Chassis of a table-top toy robot under 110 g. Positions are (x, y) from its centre, z above the table, in mm.

- Motor 20 wide, 15 high, 25 long: axis along y at x 0, z 19.5; front face y −11. Its worm needs it centred.
- Standing 2 mm gear pins: (−6.5, −16.3), (−13.7, −12.8). Upright 2 mm shaft: (−19.4, 0); a crown gear on its lower end drives both lower shafts.
- Laid in from below: 2 mm axle along y at x −19.4, z 7, its wheel hubs ending at y ±11.4; 2.4 mm shaft along x at y 0, z 9.5, with a 17.7 mm turning wheel at x 12.8 to 17.1.
- Swinging plates pivot at (±37.5, 0).
- Lower housing, 2.3 mm tapping screws: (6, ±23.7), (−12.9, −6.3).
- Battery case: screws at (±32.7, 0), seats at z 31.
- Eyelets, 4.6 mm: (17.7, 15.4), (−22.2, 15.4).
- Slide switch 8.6 × 4.7 × 4.4 at the rear edge; clear shell held at the rear.
- 100,000 a year; side-moving mould cores unwelcome.

Every gear centre depends on this part, so one moulding holds motor, pins and shafts. ABS suits it: it takes tapping screws and can be heat-staked.

The plate is 84.4 × 54 × 1.5 mm. The motor lies in a well whose 1 mm floor ends at z 11.0. The lengthwise shaft's top is at 10.7, so the motor can't go lower. Four slim ribs squeeze the can by 0.04 mm a side and centre the worm.

The upright shaft gets a bearing 6.2 mm long. The two lower shafts get cradles that open downward with flared mouths, so they drop in while the deck is upside down.

Posts have 0.6 degrees of draft and 1.8 mm pilot holes. The shell's two hooks stand over windows, through which the mould forms them without side cores. Two studs are staked over the switch's cover.

The model, in CadQuery:

```python
"""Deck."""

import cadquery as cq
from math import cos, hypot, radians, sin, sqrt, tan

SIDES = (1, -1)
WALL = 1.2
DRAFT = 0.6
LEAD_IN = 0.3
SHAFT_D = 2
RUN_BORE = 2.15  # running fit on a shaft or pin
PIN_BORE = 2.05  # push fit of a standing pin
SEAT_D = 2.4  # the lengthwise shaft, where it lies in its cradles
END_PLAY = 0.25
SCREW_PILOT = 1.8
DECK_TOP, DECK_T, DECK_EDGE = 21, 1.5, 0.5
DECK_UNDER = DECK_TOP - DECK_T
DECK_L, DECK_W = 84.4, 54
SIDE_BOW, END_BOW, DECK_CORNER = 140, 80, 10
CASE_POST_X, CASE_POST_D, CASE_POST_TOP = 32.7, 4.8, 31
WHEEL_SLOT_X, WHEEL_SLOT_L, WHEEL_SLOT_W = 14.8, 7.2, 20
TERMINALS = [(17.7, 15.4), (-22.2, 15.4)]  # red, black
TERMINAL_D, TERMINAL_TOP = 7, 25
HOOK_ANGLE, HOOK_W, HOOK_REACH, HOOK_GAP = 11.4, 4.8, 2.2, 0.8
TRAY_POSTS = [(6, side * 23.7) for side in SIDES]
TRAY_POST_D, TRAY_POST_END = 5.2, 11
CROWN_POST_AT, CROWN_POST_D = (-12.9, -6.3), 4.6  # its screw holds the lower bearings shut against the thrust of the crown's teeth
MOTOR_Z, MOTOR_FRONT = 19.5, -11
MOTOR_D = 20
MOTOR_FLATS = 15
MOTOR_L = 25
MOTOR_TAIL_D = 10
MOTOR_TAIL_L = 2.3
MOTOR_SHAFT_BACK = 3.6
MOTOR_RIBS, MOTOR_GRIP = (-6, 5), 0.04
WELL_FLOOR = MOTOR_Z - MOTOR_FLATS / 2
GEAR_WELL_FLOOR = 15.8
WELL_T = 1  # of the wells' floors
MODULE = 0.5
PINION_TEETH = 16
GEAR_TEETH = 40
WORM_PITCH_D = 5
AXLE_TEETH = 20
TURN_TEETH = 10
HUB_D = 4.2
AXLE_X = -19.4
IDLER_ANGLE = -66
IDLER_REACH = MODULE * (GEAR_TEETH + PINION_TEETH) / 2
IDLER_AT = (AXLE_X + IDLER_REACH * cos(radians(IDLER_ANGLE)), IDLER_REACH * sin(radians(IDLER_ANGLE)))
WORM_REACH = (WORM_PITCH_D + MODULE * PINION_TEETH) / 2
PINION_AT = (-WORM_REACH, IDLER_AT[1] - sqrt((MODULE * PINION_TEETH) ** 2 - (WORM_REACH + IDLER_AT[0]) ** 2))
PINION_Z, IDLER_Z = 17.6, 21.3
PIN_SEAT = 3
WHEEL_D = 14
TYRE_W = 4
WHEEL_FACE = 21.8
SKIRT_L = 6.2
WHEEL_HUB_L = TYRE_W + SKIRT_L + 0.2
AXLE_Z = WHEEL_D / 2
CROWN_Z = AXLE_Z + MODULE * AXLE_TEETH / 2  # pitch plane
TURN_Z = CROWN_Z - MODULE * TURN_TEETH / 2
UPRIGHT_BOSS = (17, 23.2)
CAM_X = 26.8
PIVOT_X = 37.5
PIVOT_D = 4.6
PIVOT_END = 12.85
WAIST_W = 2 * (WHEEL_FACE - WHEEL_HUB_L - END_PLAY)
SLOT_PLAY, SLOT_FLOOR, SLOT_LEAD = RUN_BORE - SHAFT_D, 0.05, 0.5
AXLE_CRADLE_L, AXLE_CRADLE_T, AXLE_CRADLE_END = 9.2, 1.5, AXLE_Z - SHAFT_D / 2 - SLOT_FLOOR
TURN_CRADLES, TURN_CRADLE_W, TURN_CRADLE_END = (-10.6, 21), 6.4, TURN_Z - SEAT_D / 2 - SLOT_FLOOR
SWITCH_X, SWITCH_TRAVEL = -5.5, 2
SWITCH_L, SWITCH_T, SWITCH_H, SWITCH_BACK = 8.6, 4.4, 4.7, 25
LEVER_W = 2
LEVER_L = 5
COVER_Z, COVER_T, COVER_L, COVER_EAR_W = 19.6, 1, 15.2, 4
COVER_STEM = 5.6
COVER_FRONT = 17.7
SWITCH_FRONT, SWITCH_Z = SWITCH_BACK - SWITCH_H, COVER_Z - SWITCH_T / 2
SWITCH_MID = SWITCH_BACK - SWITCH_H / 2
STUDS = [(SWITCH_X + side * 5.8, SWITCH_MID) for side in SIDES]
STUD_D, STUD_HEAD_D = 1.8, 3
EYELET_D = 4.6
EYELET_L = 3


def polar(length, angle):
    return cq.Vector(length * cos(radians(angle)), length * sin(radians(angle)), 0)


def level(z):
    return cq.Workplane("XY", origin=(0, 0, z))


def patch(x0, x1, y0, y1, z, radius=0.0):
    """A level rectangle between these limits."""
    outline = cq.Sketch().rect(abs(x1 - x0), abs(y1 - y0))
    if radius:
        outline = outline.vertices().fillet(radius)
    return cq.Workplane("XY", origin=((x0 + x1) / 2, (y0 + y1) / 2, z)).placeSketch(outline)


def discs(spots, d, z):
    return level(z).pushPoints(spots).circle(d / 2)


def bowed(z):
    """The deck's plan: bowed sides and ends, meeting in sharp corners."""
    # The corner is where the circles of a side and an end cross
    across, along = SIDE_BOW - DECK_W / 2, END_BOW - DECK_L / 2
    apart = hypot(across, along)
    a = (SIDE_BOW**2 - END_BOW**2 + apart**2) / (2 * apart)
    h = sqrt(SIDE_BOW**2 - a**2)
    x = (h * across - a * along) / apart
    y = (a * across + h * along) / apart - across
    return (
        level(z)
        .moveTo(x, -y)
        .threePointArc((DECK_L / 2, 0), (x, y))
        .threePointArc((0, DECK_W / 2), (-x, y))
        .threePointArc((-DECK_L / 2, 0), (-x, -y))
        .threePointArc((0, -DECK_W / 2), (x, -y))
        .close()
    )


def bore(d, z_mouth, z_end, at=(0, 0), lead=LEAD_IN, draft=0.0):
    """The room of an upright hole, with a lead-in at its mouth."""
    way, depth = 1 if z_end > z_mouth else -1, abs(z_end - z_mouth)
    return (
        cq.Workplane("XZ")
        .polyline([(0, z_mouth), (d / 2 + lead, z_mouth), (d / 2, z_mouth + way * lead), (d / 2 - depth * tan(radians(draft)), z_end), (0, z_end)])
        .close()
        .revolve(360, (0, 0, 0), (0, 1, 0))
        .translate((at[0], at[1], 0))
    )


def open_slot(plane, d, mouth):
    """A bearing slot for a shaft at the plane's origin. It opens along the plane's y, and flares where its walls end, at mouth."""
    half = (d + SLOT_PLAY) / 2
    return (
        cq.Workplane(plane)
        .moveTo(half, 0)
        .lineTo(half, mouth - SLOT_LEAD)
        .lineTo(half + 2 * SLOT_LEAD, mouth + SLOT_LEAD)
        .lineTo(-half - 2 * SLOT_LEAD, mouth + SLOT_LEAD)
        .lineTo(-half, mouth - SLOT_LEAD)
        .lineTo(-half, 0)
        .threePointArc((0, -half), (half, 0))
        .close()
    )


def hook_plane(side):
    """At the deck's rear edge: x along the edge, y outward."""
    origin = cq.Vector(0, DECK_W / 2 - SIDE_BOW, DECK_TOP) + polar(SIDE_BOW, 90 - side * HOOK_ANGLE)
    return cq.Plane(origin, polar(1, -side * HOOK_ANGLE), cq.Vector(0, 0, 1))


def hook_box(side, y, z, length, width, height):
    """A box standing at this height over the hook's plane."""
    return cq.Workplane(hook_plane(side)).pushPoints([(0, y, z)]).box(length, width, height, centered=(True, True, False))


def motor_well(grow, z):
    """The plans of the motor's well, its tail's niche, the notch for its shaft's end and the worm's pit."""
    half, back = MOTOR_D / 2 + 0.2 + grow, MOTOR_FRONT + MOTOR_L + 0.2 + grow
    tail, shaft = MOTOR_TAIL_D / 2 + 0.3 + grow, SHAFT_D / 2 + 0.5 + grow
    return (patch(-half, half, MOTOR_FRONT - 0.2 - grow, back, z, 0.5 + grow),
            patch(-tail, tail, 0, back + MOTOR_TAIL_L + 0.1, z, 0.5 + grow),
            patch(-shaft, shaft, 0, back + MOTOR_SHAFT_BACK + 0.5, z, 0.5 + grow),
            patch(-11.5 - grow, 4.2 + grow, -21.5 - grow, MOTOR_FRONT + 2 + grow, z, 1.8 + grow))


def switch_patch(width, front, back, z, radius=0.0):
    return patch(SWITCH_X - width / 2, SWITCH_X + width / 2, front, back, z, radius)


staked = True

floors = (WELL_FLOOR, MOTOR_Z - MOTOR_TAIL_D / 2 - 0.3, MOTOR_Z - SHAFT_D / 2 - 0.5, GEAR_WELL_FLOOR)
switch_floor = COVER_Z - SWITCH_T
posts = [(side * CASE_POST_X, 0) for side in SIDES]
pivots = [(side * PIVOT_X, 0) for side in SIDES]

deck = bowed(DECK_UNDER).extrude(DECK_T).edges("|Z").fillet(DECK_CORNER)
deck = deck.faces(">Z").edges().fillet(DECK_EDGE)

# Under the deck: motor well, switch box, posts and bosses
for plan, floor in zip(motor_well(WALL, DECK_UNDER), floors):
    deck = deck.union(plan.extrude(floor - WELL_T - DECK_UNDER, taper=DRAFT))
deck = (
    deck
    .union(switch_patch(SWITCH_L + 0.1 + 2 * WALL, COVER_FRONT - WALL, SWITCH_BACK + WALL, DECK_UNDER, 0.6).extrude(switch_floor - WALL - DECK_UNDER, taper=DRAFT))
    .union(switch_patch(COVER_L + 2, SWITCH_FRONT - 1, SWITCH_BACK + 1, DECK_UNDER, 0.6).extrude(-1))
    .union(discs(TRAY_POSTS, TRAY_POST_D, DECK_UNDER).extrude(TRAY_POST_END - DECK_UNDER, taper=DRAFT))
    .union(discs([CROWN_POST_AT], CROWN_POST_D, DECK_UNDER).extrude(TURN_CRADLE_END - DECK_UNDER, taper=DRAFT))
    .union(discs(pivots, PIVOT_D, DECK_UNDER).extrude(PIVOT_END - DECK_UNDER, taper=DRAFT))
    .union(discs([(AXLE_X, 0)], HUB_D + 0.4, DECK_UNDER).extrude(UPRIGHT_BOSS[0] - DECK_UNDER))
    .union(discs([PINION_AT], HUB_D, GEAR_WELL_FLOOR - WELL_T).extrude(PINION_Z - PIN_SEAT - GEAR_WELL_FLOOR))
    .union(discs([IDLER_AT], HUB_D + 0.4, DECK_UNDER).extrude(IDLER_Z - PIN_SEAT - WALL - DECK_UNDER))
)

# Cradles for the drive axle and the turning shaft, which are laid in with the deck upside down
for side in SIDES:
    cradle = patch(AXLE_X - AXLE_CRADLE_L / 2, AXLE_X + AXLE_CRADLE_L / 2, side * WAIST_W / 2, side * (WAIST_W / 2 - AXLE_CRADLE_T), DECK_UNDER)
    deck = deck.union(cradle.extrude(AXLE_CRADLE_END - DECK_UNDER, taper=DRAFT))
for x, thick, z in zip(TURN_CRADLES, (WALL, AXLE_CRADLE_T), (WELL_FLOOR - WELL_T, DECK_UNDER)):
    cradle = patch(x - thick / 2, x + thick / 2, -TURN_CRADLE_W / 2, TURN_CRADLE_W / 2, z)
    deck = deck.union(cradle.extrude(TURN_CRADLE_END - z, taper=DRAFT))
axle_plane = cq.Plane((AXLE_X, 0, AXLE_Z), (1, 0, 0), (0, 1, 0))
turn_plane = cq.Plane((0, 0, TURN_Z), (0, -1, 0), (1, 0, 0))
deck = deck.cut(open_slot(axle_plane, SHAFT_D, AXLE_Z - AXLE_CRADLE_END).extrude(WAIST_W, both=True))
deck = deck.cut(open_slot(turn_plane, SEAT_D, TURN_Z - TURN_CRADLE_END).extrude(CAM_X, both=True))

# On the deck: case posts, terminal bosses, gear bosses
deck = (
    deck
    .union(discs(posts, CASE_POST_D, DECK_TOP).extrude(CASE_POST_TOP - DECK_TOP, taper=DRAFT))
    .union(discs(TERMINALS, TERMINAL_D, DECK_TOP).extrude(TERMINAL_TOP - DECK_TOP, taper=DRAFT))
    .union(discs([(AXLE_X, 0)], HUB_D + 0.4, DECK_TOP).extrude(UPRIGHT_BOSS[1] - DECK_TOP, taper=DRAFT))
    .union(discs([IDLER_AT], HUB_D - 0.4, DECK_TOP).extrude(IDLER_Z - DECK_TOP))
)

# Hooks for the shell's rim, each over a window
for side in SIDES:
    deck = (
        deck
        .union(hook_box(side, -0.6, -DECK_EDGE, HOOK_W, 1, HOOK_GAP + DECK_EDGE))
        .union(hook_box(side, -(HOOK_REACH + 0.1) / 2, HOOK_GAP, HOOK_W, HOOK_REACH - 0.1, 1.1))
        .cut(hook_box(side, -2.1, -DECK_T, HOOK_W + 1.2, 2, DECK_T))
    )

# Wells, and the slot over the turning wheel
for plan, floor in zip(motor_well(0, DECK_TOP), floors):
    deck = deck.cut(plan.extrude(floor - DECK_TOP, taper=DRAFT))
deck = deck.union(discs([PINION_AT], HUB_D, GEAR_WELL_FLOOR).extrude(PINION_Z - GEAR_WELL_FLOOR))
# Crush ribs centre the motor, and so keep the worm in mesh
ribs = [(side * (MOTOR_D / 2 - MOTOR_GRIP + 0.4), y) for side in SIDES for y in MOTOR_RIBS]
deck = deck.union(discs(ribs, 0.8, WELL_FLOOR).extrude(MOTOR_Z + 0.5 - WELL_FLOOR))
wheel_slot = patch(WHEEL_SLOT_X - WHEEL_SLOT_L / 2 + 0.3, WHEEL_SLOT_X + WHEEL_SLOT_L / 2, -WHEEL_SLOT_W / 2, WHEEL_SLOT_W / 2, DECK_TOP, 1.5)
deck = deck.cut(wheel_slot.extrude(-DECK_T))

# Switch pocket: the cover's seat, room for the switch and its pins, and the lever's notch
cover_seat = switch_patch(COVER_L + 0.2, SWITCH_MID - COVER_EAR_W / 2 - 0.1, SWITCH_MID + COVER_EAR_W / 2 + 0.1, DECK_TOP)
deck = deck.cut(cover_seat.extrude(COVER_Z - DECK_TOP))
for width, front, back, floor in ((SWITCH_L + 0.1, SWITCH_FRONT - 0.05, SWITCH_BACK + 0.05, switch_floor),
                                  (COVER_STEM + 0.1, COVER_FRONT - 0.05, SWITCH_MID, switch_floor),
                                  (SWITCH_TRAVEL + LEVER_W + 0.6, SWITCH_MID, SWITCH_BACK + LEVER_L, SWITCH_Z - LEVER_W / 2 - 0.3)):
    deck = deck.cut(switch_patch(width, front, back, floor).extrude(DECK_TOP - floor, taper=-DRAFT))

# Studs, heat-staked over the switch cover
head = DECK_TOP - COVER_Z - COVER_T
deck = deck.union(discs(STUDS, STUD_D, COVER_Z).extrude(COVER_T + (0 if staked else head * (STUD_HEAD_D / STUD_D) ** 2)))
if staked:
    deck = deck.union(discs(STUDS, STUD_HEAD_D, COVER_Z + COVER_T).extrude(head))

# Holes
holes = [bore(SCREW_PILOT, CASE_POST_TOP, DECK_TOP + 0.5, at, draft=DRAFT) for at in posts]
holes += [bore(SCREW_PILOT, TRAY_POST_END, DECK_UNDER, at, draft=DRAFT) for at in TRAY_POSTS]
holes += [bore(SCREW_PILOT, TURN_CRADLE_END, DECK_UNDER, CROWN_POST_AT, draft=DRAFT)]
holes += [bore(SCREW_PILOT, PIVOT_END, DECK_TOP - 0.6, at, draft=DRAFT) for at in pivots]
holes += [bore(EYELET_D, TERMINAL_TOP, TERMINAL_TOP - EYELET_L - END_PLAY, at) for at in TERMINALS]
holes += [bore(PIN_BORE, z, z - PIN_SEAT, at) for z, at in ((PINION_Z, PINION_AT), (IDLER_Z, IDLER_AT))]
holes += [bore(RUN_BORE, *UPRIGHT_BOSS, (AXLE_X, 0))]
for hole in holes:
    deck = deck.cut(hole)

result = deck
```
